One of two equal layers that make up a walking robot's foot. To shift its weight, the robot rolls a foot onto its outer edge and so lifts that ankle.

Datum: the ankle axis, which runs fore and aft 23 mm above the floor, and the hip axis that crosses it. In mm:
- The two layers together fill the space from the floor to 17 below the ankle axis.
- Two uprights, 15.5 wide and 3 thick, centred on the ankle axis, stand right through both layers. Their front faces are 23 ahead of the hip axis and 27 behind it.
- Rolled onto its outer edge, the foot must lift the ankle axis to at least 38.
- Outward, the foot may reach 40 from the axis; inward 17, or the feet touch when the body twists.
- The robot weighs up to 220 g and walks on dry desks.
- Left and right feet are needed: 1,600 layers a year.

To lift the axis to 38, the outer edge must lie at least √(38² - 23²) = 30.2 mm out. I take 32.25, which lifts it to 39.6.

Six millimetres in two layers means 3 mm sheet, and laser-cut MDF glues well face to face. Neither face has any feature of its own, so the same outline turned over serves the other foot, and all 1,600 are one part.

The inner edge is flush with the uprights, 7.75 from the axis and well inside the 17 allowed. That makes the layer 40 wide. The uprights' notches, 3.1 long for glue, are open at this edge. The length of 62 leaves 4.95 mm of wood ahead of the front notch and 3.95 behind the rear one.

The two outer corners have a radius of 11, and 40 mm of straight edge stays between them for the push.

CAD program (FreeCAD, mm):

```python
"""Sole. One of a foot's two layers; x = 0 is its inner edge, y = 0 its toe. The other foot takes it turned over."""

import FreeCAD as App
import Part
from FreeCAD import Vector

SHEET = 3
GLUE_PLAY = 0.1  # a glued finger in its notch
SERVO_UP = 6.8
EAR_T = 2.5
COLLAR_H = 4
COLLAR_TOP = SERVO_UP + COLLAR_H
SPLINE_H = 3
HORN_GAP = 0.7  # from the servo's collar to the hub and the wood
HORN_Z = COLLAR_TOP + HORN_GAP
HORN_SOCKET = SPLINE_H - HORN_GAP
HIP_Y = 2
LEG_D = 37  # the whole ankle servo, spline and all, passes up between front and rear
LEG_NOSE = 16  # from the hip axis to the leg's front
LEG_FRONT_Y = HIP_Y - LEG_NOSE
LEG_REAR_Y = LEG_FRONT_Y + LEG_D
ANKLE_SERVO_Y = LEG_REAR_Y - SHEET - EAR_T
SOLE_W, SOLE_L, SOLE_R, SOLE_TOE = 40, 62, 11, 5
UPRIGHT_W = 15.5
FORK_GAP = HORN_SOCKET + 1.7  # the glued foot passes over the spline with this much to spare
FRONT_UPRIGHT_Y = LEG_FRONT_Y - FORK_GAP - SHEET  # front faces
REAR_UPRIGHT_Y = ANKLE_SERVO_Y + HORN_Z
SOLE_Y = FRONT_UPRIGHT_Y - SOLE_TOE

sole = Part.makeBox(SOLE_W, SOLE_L, SHEET)
corners = [
    e for e in sole.Edges
    if abs(e.CenterOfMass.x - SOLE_W) < 0.01 and abs(e.CenterOfMass.z - SHEET / 2) < 0.01
]
sole = sole.makeFillet(SOLE_R, corners)
for y in (FRONT_UPRIGHT_Y, REAR_UPRIGHT_Y):
    notch = Part.makeBox(UPRIGHT_W + 1, SHEET + GLUE_PLAY, SHEET + 2, Vector(-1, y - GLUE_PLAY / 2 - SOLE_Y, -1))
    sole = sole.cut(notch)

result = sole
Part.show(result)
```
